To know how far it has driven, a robot vacuum cleaner counts the turns of each wheel motor; this part sits on the motor's tail shaft and interrupts a light beam. The motor runs at 7,000 rpm and turns 111 times for each 195 mm of travel, and one count may stand for no more than 0.25 mm. Measured from the rear face of the sensor board, the 2.0 mm knurled shaft ends at 9.8 mm. The infrared gate's slot, about 2 mm wide, is centred 8.5 mm from the shaft's axis, and its beam crosses 4.5 mm from the board. The only torque is that of its own inertia at starting and stopping. Two per robot make 200,000 a year.

One count of 0.25 mm needs 195 / (111 × 0.25) = 7 interruptions a motor turn. I choose eight fins: 195 / (111 × 8) = 0.22 mm. Fins and gaps are equally wide at the roots; where the beam crosses, the draft leaves fins of 3.2 mm and gaps of 3.5 mm, so light and dark last nearly equally long.

The part is a cup moulded in black acetal, with a disc 18 mm across and 1.2 mm thick at the back. The fins stand toward the board at a radius of 8.05 to 9.0 mm at their roots, which leaves about half a millimetre on each side in the gate. They are 6 mm long and end 2.6 mm from the board, so they reach 1.9 mm past the beam and still cut it if the cap is pressed on a little short.

A hub 4 mm high lengthens the bore to 5.2 mm and keeps the disc from wobbling. The bore is 1.94 mm for a press fit on the knurl, with a lead-in at the hub's end. The back of the disc ends flush with the shaft.

CAD program (build123d, mm):

```python
"""Encoder cap. z = 0 is the disc's inner face, 8.6 mm from the sensor board's rear face, and z points to the board."""

import math
from build123d import *

DRAFT = 1
SLIGHT = 0.6
MOTOR_SHAFT = 2
FINS = 8
FIN_R = 8.5
FIN_L = 6


def polar(radius, degrees, centre=(0, 0)):
    return centre[0] + radius * math.cos(math.radians(degrees)), centre[1] + radius * math.sin(math.radians(degrees))


def disc(diameter, at=(0, 0)):
    with BuildSketch() as sketch:
        with Locations(at):
            Circle(diameter / 2)
    return sketch.face()


def polygon(points, radius=0):
    """A third number in a point is the radius of that corner."""
    with BuildSketch() as sketch:
        Polygon(*[point[:2] for point in points], align=None)
        for x, y, corner in [point for point in points if len(point) == 3]:
            fillet(sketch.vertices().sort_by_distance((x, y, 0))[0], corner)
        if radius:
            fillet(sketch.vertices(), radius)
    return sketch.face()


def prism(outline, z0, z1, draft=DRAFT, on=Plane.XY):
    """The outline drawn from z0 to z1; it narrows by the draft on its way."""
    outline = outline if outline.normal_at().Z > 0 else -outline
    with BuildPart() as body:
        extrude(outline, abs(z1 - z0), taper=draft)
    solid = body.solid() if z1 > z0 else body.solid().mirror(Plane.XY)
    return on.location * Pos(0, 0, z0) * solid


def plate(outline, z0, z1, on=Plane.XY):
    return prism(outline, z0, z1, 0, on)


def post(at, diameter, root, tip):
    """A round boss or core pin, with its diameter at the tip; a tall one has the slight draft."""
    draft = DRAFT if abs(tip - root) < 14 else SLIGHT
    return prism(disc(diameter + 2 * abs(tip - root) * math.tan(math.radians(draft)), at), root, tip, draft)


def pin(at, diameter, z0, z1):
    return plate(disc(diameter, at), z0, z1)


def turned(profile, at=(0, 0)):
    """A profile of (radius, height) turned about the upright through a point."""
    with BuildPart() as body:
        revolve(Plane.XZ * polygon(profile), Axis.Z)
    return Pos(*at) * body.solid()


def pilot(at, diameter, mouth, end, lean=0):
    """A cored hole with a lead-in at its mouth; a deep one narrows."""
    r, way = diameter / 2, math.copysign(0.3, end - mouth)
    return turned([(0, mouth), (r + 0.3, mouth), (r, mouth + way), (r - abs(end - mouth) * lean, end), (0, end)], at)


CAP_T = 1.2

with BuildPart() as cap:
    add(pin((0, 0), 2 * FIN_R + 1, 0, -CAP_T))
    add(post((0, 0), 4.6, 0, 4))
    ring = turned([(FIN_R - 0.45, 0), (FIN_R + 0.5, 0), (FIN_R + 0.43, FIN_L), (FIN_R - 0.38, FIN_L)])
    add([ring & prism(polygon([(0, 0), polar(12, (k - 0.25) * 360 / FINS), polar(12, (k + 0.25) * 360 / FINS)]), 0, FIN_L) for k in range(FINS)])
    add(pilot((0, 0), MOTOR_SHAFT - 0.06, 4, -CAP_T), mode=Mode.SUBTRACT)

result = cap.part
```
